- Joins the top rotor of a flying toy to its shaft, and carries a rocking stabiliser bar above the blades. It is also the toy's topmost point, so it must end blunt.
- Datum: the blade holder's pivot, on the shaft's axis.
- Shaft: hardened steel, 1.5 mm up to z 0, then 1.2 mm up to z 4, with a knurl that rises to 1.35 mm. Pressed in from below.
- Holder: feathers 10.9° each way on a horizontal axis, in round-bottomed beds 1.6 mm wide that end 3.7 mm from the shaft's axis. Its openings are 3.9 mm below and 4.3 mm above, and the upper rim stops on this part at z 3.4.
- Bar: at z 9.8, turned 30° clockwise from the holder, seen from above. Its ring has two inward stubs, 1 mm across and 0.55 mm long, on faces 3.9 mm apart. It snaps on from above, and two ribs 1.87 mm from the axis stop it at 15°.
- Torque: 2.3 mN m hovering, 10 mN m stalled.
- 500,000 yearly; one slide per mould.

This part presses on steel, has a ring snapped over it and lands on floors, so it is moulded in nylon. The bore follows the shaft's step, 0.06 mm tight on both plain diameters; the knurl in the upper part is 0.21 mm tight over its crests, bites in and carries the torque.

Two 1.5 mm trunnions, reaching 3.6 mm from the axis, carry the holder. Round them the barrel is 3.1 mm across, the size on which the holder's rim stops. A second 3.1 mm band, from z 7.9 to 10.5, meets the bar's ribs.

The bar sits in two cheeks with sockets 1.05 mm wide. Ramps above them spread the ring as it is pushed down, until its stubs drop in. Between the bands the stem is 2.6 mm, with a 3.3 mm disc across it at z 6. Above them the stem keeps its 2.6 mm up to the top at z 16.5 and ends in a full 1.3 mm radius, because the toy rises towards faces: a 1.6 mm spike with a tapered nose would end in a radius of about 0.3 mm, which isn't blunt. The stem can't be much thicker, as the bar's stubs, 2.8 mm apart, pass over it with 0.1 mm on each side.

The mould parts along the axis with the sockets in its draw, and the bore's core is the one slide.

The part in FreeCAD (millimetres):

```python
"""Upper hub."""

from math import cos, radians, sin, tan
import FreeCAD as App
import Part
from FreeCAD import Vector

CCW, CW = 1, -1  # hand of the lower and of the upper rotor, seen from above
LEAD_IN = 0.3
PRESS = 0.06  # on the diameter, in moulded holes
SNUG = 0.05  # on the diameter, the flybar's stubs in their sockets, where play is lost motion
BALL_R = 22.5
STEP_Z = 6
INNER_D, INNER_L = 1.5, 64  # length
INNER_END_D, INNER_TOP_L = 1.2, 4  # its knurled ends are stepped down, to pass through the bearings
INNER_Z = BALL_R + STEP_Z
HEAD_Z = {CCW: 54.5, CW: 88.5}
HUB_D = 3.1
COLLAR_D, COLLAR_Z, COLLAR_TOP = 3.4, -3.2, -1.9
STEM_D, BARREL_Z, BARREL_TOP, STEM_TOP = 2.6, -1.2, 3.5, 16.5  # the stem passes between the flybar's stubs
KNOT_D, KNOT_W, KNOT_Z = 3.3, 1.4, 6
TRUNNION_D, TRUNNION_R = 1.5, 3.6
STOP_BAND = (7.9, 10.5)  # of the upper hub, inside the flybar's ring
CHEEK_D, CHEEK_FACE_D, CHEEK_Y = 2.5, 2, 1.9
RAMP_W, RAMP_Y, RAMP_FOOT, RAMP_TOP = 1.3, 1.2, 1.1, 2.5  # spreads the flybar's ring on its way down
LEAD = 30
STUB_D, STUB_L = 1, 0.55
LINK_L = 9.8

ORIGIN, X, Y, Z = Vector(0, 0, 0), Vector(1, 0, 0), Vector(0, 1, 0), Vector(0, 0, 1)


def turned(points):
    """A solid turned about Z from a closed outline of (radius, height) points."""
    outline = Part.makePolygon([Vector(r, 0, z) for r, z in points + points[:1]])
    return Part.Face(outline).revolve(ORIGIN, Z, 360)


def led_in_hole(d, depth, lead_in=LEAD_IN):
    """A hole from the origin along -Z, with a mouth of 30 degrees."""
    return turned([(0, 0), (0, -depth), (d / 2, -depth), (d / 2, -lead_in), (d / 2 + lead_in * tan(radians(30)), 0)])


def hub(profile, hand):
    """A turned body with the holder's trunnions and the flybar's two sockets; the flybar lies along X."""
    end = TRUNNION_R - TRUNNION_D / 2
    trunnions = Part.makeCylinder(TRUNNION_D / 2, 2 * end, Vector(0, 0, -end))
    trunnions = trunnions.multiFuse([Part.makeSphere(TRUNNION_D / 2, Vector(0, 0, z)) for z in (end, -end)]).removeSplitter()
    turn = App.Placement(ORIGIN, App.Rotation(Z, -hand * LEAD) * App.Rotation(Y, 90))
    body = profile.fuse(trunnions.transformed(turn.toMatrix())).removeSplitter()

    # fills the nook between barrel and trunnion, which the mould could not leave
    nook_w = HUB_D / 2 * tan(radians(LEAD))
    nook = Part.makeBox(0.5, nook_w, TRUNNION_D, Vector(HUB_D / 2 - 0.5, -hand * nook_w / 2 - nook_w / 2, -TRUNNION_D / 2))
    body = body.multiFuse([nook, nook.rotated(ORIGIN, Z, 180)]).removeSplitter()

    # ramps
    points = [(CHEEK_Y, 0), (CHEEK_Y, RAMP_FOOT), (RAMP_Y, RAMP_TOP), (-RAMP_Y, RAMP_TOP), (-CHEEK_Y, RAMP_FOOT), (-CHEEK_Y, 0)]
    outline = Part.makePolygon([Vector(-RAMP_W / 2, y, LINK_L + z) for y, z in points + points[:1]])
    body = body.fuse(Part.Face(outline).extrude(Vector(RAMP_W, 0, 0))).removeSplitter()

    for side in (1, -1):
        out = Vector(0, side, 0)
        cheek = Part.makeCone(CHEEK_D / 2, CHEEK_FACE_D / 2, 1, Vector(0, side * (CHEEK_Y - 1), LINK_L), out)
        socket = Part.makeCylinder((STUB_D + SNUG) / 2, STUB_L, Vector(0, side * (CHEEK_Y - STUB_L), LINK_L), out)
        body = body.fuse(cheek).removeSplitter().cut(socket).removeSplitter()
    return body


def hub_bore():
    """The press seat on the shaft. Above it the upper hub takes the inner shaft's knurled end."""
    top = INNER_Z + INNER_L - HEAD_Z[CW]
    seat_r, end_r, step = (INNER_D - PRESS) / 2, (INNER_END_D - PRESS) / 2, top - INNER_TOP_L
    bore = turned([(0, step), (seat_r, step), (end_r, step + LEAD_IN), (end_r, top), (0, top)])
    seat = led_in_hole(2 * seat_r, step - COLLAR_Z).rotated(ORIGIN, X, 180)
    return bore.fuse(seat.translated(Vector(0, 0, COLLAR_Z))).removeSplitter()


stem_r = STEM_D / 2
points = [(0, STEM_TOP), (0, COLLAR_Z), (COLLAR_D / 2 - 0.2, COLLAR_Z), (COLLAR_D / 2, COLLAR_Z + 0.2), (COLLAR_D / 2, COLLAR_TOP), (stem_r, COLLAR_TOP), (stem_r, BARREL_Z - 0.2), (HUB_D / 2, BARREL_Z), (HUB_D / 2, BARREL_TOP), (stem_r, BARREL_TOP + 0.3), (stem_r, STEM_TOP - stem_r)]
side = Part.makePolygon([Vector(r, 0, z) for r, z in points])
dome = Part.Arc(
    Vector(stem_r, 0, STEM_TOP - stem_r),
    Vector(stem_r * cos(radians(45)), 0, STEM_TOP - stem_r + stem_r * sin(radians(45))),
    Vector(0, 0, STEM_TOP),
)  # full round, blunt towards faces
body = Part.Face(Part.Wire(side.Edges + [dome.toShape()])).revolve(ORIGIN, Z, 360)
knot = Part.makeCylinder(KNOT_D / 2, KNOT_W, Vector(0, -KNOT_W / 2, KNOT_Z), Y)
body = body.fuse(knot).removeSplitter()
stop_band = Part.makeCylinder(HUB_D / 2, STOP_BAND[1] - STOP_BAND[0], Vector(0, 0, STOP_BAND[0]))
body = body.fuse(stop_band).removeSplitter()
body = hub(body, CW).cut(hub_bore()).removeSplitter()

result = body
Part.show(result)
```
